Give the left side of a desktop mill its outer skin. It covers the frame's screw heads and a Wi-Fi antenna, so it must let radio through. 450 a year.

Datum: the frame's side face; y rear, z up from the bench.
- The side to be covered is a five-cornered outline: (y, z) −138, 20; 260, 20; 260, 429; −30, 469; −182, 177.
- A 1.2 mm sheet liner lies on the frame, 3.3 mm inside that outline. M3 screws come through it from inside the machine at −24, 448; 89, 432; 195, 424; −97, 311; −165, 176; −146, 109; 130, 95; 190, 95; and −20, 160.
- The antenna, at y 158 to 198, z 319 to 331, stands 10.2 mm off the frame.
- A plate of 42 x 86 mm is screwed on from outside at y 2, z 274, with two 2.9 mm tapping screws 64 mm apart, one above the other.

It takes knocks and hands, no working load. No screws may show except the plate's.

A skin about 440 mm each way, with bosses inside and no visible screws, is a moulding. Radio rules out metal. ABS is tough and takes paint, and one simple open-and-shut mould makes it.

The shell is 16 mm deep with 3 mm walls, which leaves 13 mm inside for the antenna. A 10 mm rim with 1.5° of draft runs round the outline, and sloping facets lead from it to the flat face. They stiffen the large panel.

Nine bosses, about 7 mm across, stand at the screws and stop at the liner. They take heat-set M3 inserts, because the shell may come off more than once. They are cored down to the wall to limit sink marks. Two shorter bosses behind the plate have 2.3 mm pilots for its tapping screws.

The model, in FreeCAD:

```python
"""Left shell."""

import math
import FreeCAD as App
import Part
from FreeCAD import Vector

RIGHT, LEFT, UP = Vector(1, 0, 0), Vector(-1, 0, 0), Vector(0, 0, 1)
SIDES = (-1, 1)
STEEL_T = 1.21
PILOT = 2.3
FOOT_H = 20
SHELL = [(-138, FOOT_H), (260, FOOT_H), (260, 429), (-30, 469), (-182, 177)]
SHELL_FACETS = [28, 1, 46, 52, 33]             # width of the facet along each edge
SHELL_RIM, SHELL_DEPTH, SHELL_WALL, DRAFT = 10, 16, 3, 1.5
SHELL_BOSSES = [(-24, 448), (89, 432), (195, 424), (-97, 311), (-165, 176), (-146, 109), (130, 95), (190, 95)]
HANGER = (-20, 160)
MOUNT_Y = 2
MOUNT_Z = 274
MOUNT_PITCH = 64


def outline(points, x):
    """A closed polygon across the x axis."""
    corners = [Vector(x, y, z) for y, z in points]
    return Part.makePolygon(corners + corners[:1])


def beside(path, by):
    """The closed path moved to its left, by one distance or by one for each edge."""
    points = [Vector(x, y, 0) for x, y in path]
    edges = list(zip(points, points[1:] + points[:1]))
    ways = [(b - a).normalize() for a, b in edges]
    shifts = [UP.cross(w) * d for w, d in zip(ways, by if isinstance(by, list) else [by] * len(edges))]
    moved = []
    for k, point in enumerate(points):
        i, j = k - 1, k
        slide = (shifts[j] - shifts[i]).cross(ways[j]).z / ways[i].cross(ways[j]).z
        corner = point + shifts[i] + ways[i] * slide
        moved.append((corner.x, corner.y))
    return moved


def shell_body(wall):
    """The faceted outside, or with a wall the room within."""
    rim, lean = SHELL_RIM - wall, math.tan(math.radians(DRAFT))
    facets = [max(f, wall + 1) for f in SHELL_FACETS]
    rows = [(0, wall), (rim, wall + rim * lean), (SHELL_DEPTH - wall, facets)]
    return Part.makeLoft([outline(beside(SHELL, by), x) for x, by in rows], True, True)


def make_right_shell():
    mounts = [(MOUNT_Y, MOUNT_Z + s * MOUNT_PITCH / 2) for s in SIDES]
    bosses = [Part.makeCone(3.5, 3.7, SHELL_DEPTH, Vector(7, y, z), RIGHT) for y, z in mounts]
    for y, z in [*SHELL_BOSSES, HANGER]:
        start = Vector(STEEL_T, y, z)
        boss = Part.makeCone(3.5, 3.7, SHELL_DEPTH, start, RIGHT)
        boss = boss.cut(Part.makeCylinder(2, 5.5, start, RIGHT))    # for heat-set inserts
        boss = boss.cut(Part.makeCone(1.9, 1.65, SHELL_DEPTH, start, RIGHT))
        bosses.append(boss)
    room = shell_body(SHELL_WALL).cut(bosses)
    pilots = [Part.makeCylinder(PILOT / 2, 9, Vector(SHELL_DEPTH, y, z), LEFT) for y, z in mounts]
    return shell_body(0).cut(room).cut(pilots)


result = make_right_shell().mirror(Vector(0, 0, 0), RIGHT)
Part.show(result)
```
